A 1.5 kg battery pack, 58 mm wide, is strapped to the flat aluminium lid of a quadcopter and mustn't slide or chafe. It rests on four identical pads, 1,200 a year, two ahead of the lid's cross centre line and two behind. Measured from that line, the inner pads start at 1 mm and the outer ones at 51.5 mm. The outer ones reach past 59.5 mm, where the lid narrows to 49 mm. Air vents open 12 mm from the line, 4.5 to 9.5 mm to each side of the middle, and should stay free.

Grip and a soft bed call for rubber. A self-adhesive sheet 3 mm thick needs no other fixing, and a flat outline can be cut from it without a tool.

The pad is 49 mm wide, the full width of the lid at its narrower place, so that one shape serves all four positions. It is 11.5 mm deep, and a plain strip of that depth would end 12.5 mm from the centre line and cover the edge of the vents. A notch 4.5 mm deep, 18 mm wide at its floor and 28 mm at its mouth, therefore opens its outer edge and leaves 4 mm from its floor to the vents. The two corners on the other edge are cut off, and all corners are rounded to 1.5 mm. The 3 mm of height also lets air pass beneath the pack.

CAD program (CadQuery, mm):

```python
"""Battery pad. y = 0 is its edge nearer the lid's cross centre line, and y runs away from that line; z = 0 lies on the lid."""

import cadquery as cq

PAD_LENGTH = 49
PAD_WIDTH = 11.5
PAD_T = 3


def both_sides(half):
    return half + [(-px, py) for px, py in reversed(half)]


x = PAD_LENGTH / 2
result = (
    cq.Workplane("XY")
    .polyline(both_sides([(x - 4, 0), (x, 3.5), (x, PAD_WIDTH), (14, PAD_WIDTH), (9, PAD_WIDTH - 4.5)]))
    .close()
    .extrude(PAD_T)
    .edges("|Z")
    .fillet(1.5)
)
```
